Each end of a crawler's sprocket shaft turns in a 6001 bearing, 12 x 28 x 8 mm, which must be held square on a 4 mm side plate. The plate has a 30 mm hole on the shaft's axis and three 4.5 mm holes on a 20.5 mm radius, with screws coming from its far side. From the plate's face, the far side of the bearing must end 10 mm out. The shaft, or a 16 mm washer on its end, has to pass through behind the bearing without touching, and nothing may stick out through the plate. Peak chain and track pull load the bearing with about 1,000 N, radially. Dust is light and the place is dry. Make four a year.

Seat and pilot must share one axis, and everything else is round, so this is a lathe part in 6061-T6, done in two chuckings.

A 52 mm flange, 10 mm thick, lies on the plate. Its pilot measures 29.7 mm, which enters the laser-cut hole with 0.3 mm of play, and is 3 mm long, so it stays inside the 4 mm plate. The bearing is pressed into a seat 8 mm deep, flush with the flange's outer face. Behind it a 24 mm bore leaves a shoulder that touches only the outer ring and clears the 16 mm washer by 4 mm all round.

The three M4 threads go right through the flange. Between them and the seat 4.5 mm of metal remains, and 3.5 mm to the rim. The 1,000 N presses on the seat with 1,000 / (28 x 8) = 4.5 MPa, so aluminium is ample.

CAD program (build123d, mm):

```python
"""Sprocket housing."""

from build123d import *

ON = (Align.CENTER, Align.CENTER, Align.MIN)
UNDER = (Align.CENTER, Align.CENTER, Align.MAX)
BEARING = {608: (8, 22, 7, 12.5), 6000: (10, 26, 8, 15.1), 6001: (12, 28, 8, 17.1), 6902: (15, 28, 7, 19.2)}  # bore, outside, width, inner ring
LEAD = 0.5  # lead-in chamfer
PILOT_PLAY = 0.3  # off a pilot that enters a laser-cut hole
METAL_PRESS = 0.01
WHEEL_BORE = 24
HOUSING_D, HOUSING_T, HOUSING_PILOT, HOUSING_PILOT_L, HOUSING_BOLT_R = 52, 10, 30, 3, 20.5


def rims(part, *spots):
    """The round edges about the z axis at each (diameter, z)."""
    return [e for e in part.edges().filter_by(GeomType.CIRCLE) if any(abs(2 * e.radius - d) < 0.01 and (e.arc_center - Vector(0, 0, z)).length < 0.01 for d, z in spots)]


def bearing_seat(number, press):
    """Diameter and depth of the bore that a bearing is pressed into."""
    return BEARING[number][1] - press, BEARING[number][2]


seat, seat_l = bearing_seat(6001, METAL_PRESS)
with BuildPart() as housing:
    Cylinder(HOUSING_D / 2, HOUSING_T, align=ON)
    Cylinder((HOUSING_PILOT - PILOT_PLAY) / 2, HOUSING_PILOT_L, align=UNDER)
    with Locations((0, 0, HOUSING_T)):
        CounterBoreHole(WHEEL_BORE / 2, seat / 2, seat_l)  # 6001, M7
    chamfer(rims(housing, (seat, HOUSING_T), (HOUSING_D, HOUSING_T), (HOUSING_PILOT - PILOT_PLAY, -HOUSING_PILOT_L)), LEAD)
    with PolarLocations(HOUSING_BOLT_R, 3):
        Hole(4 / 2)

result = housing.part
```
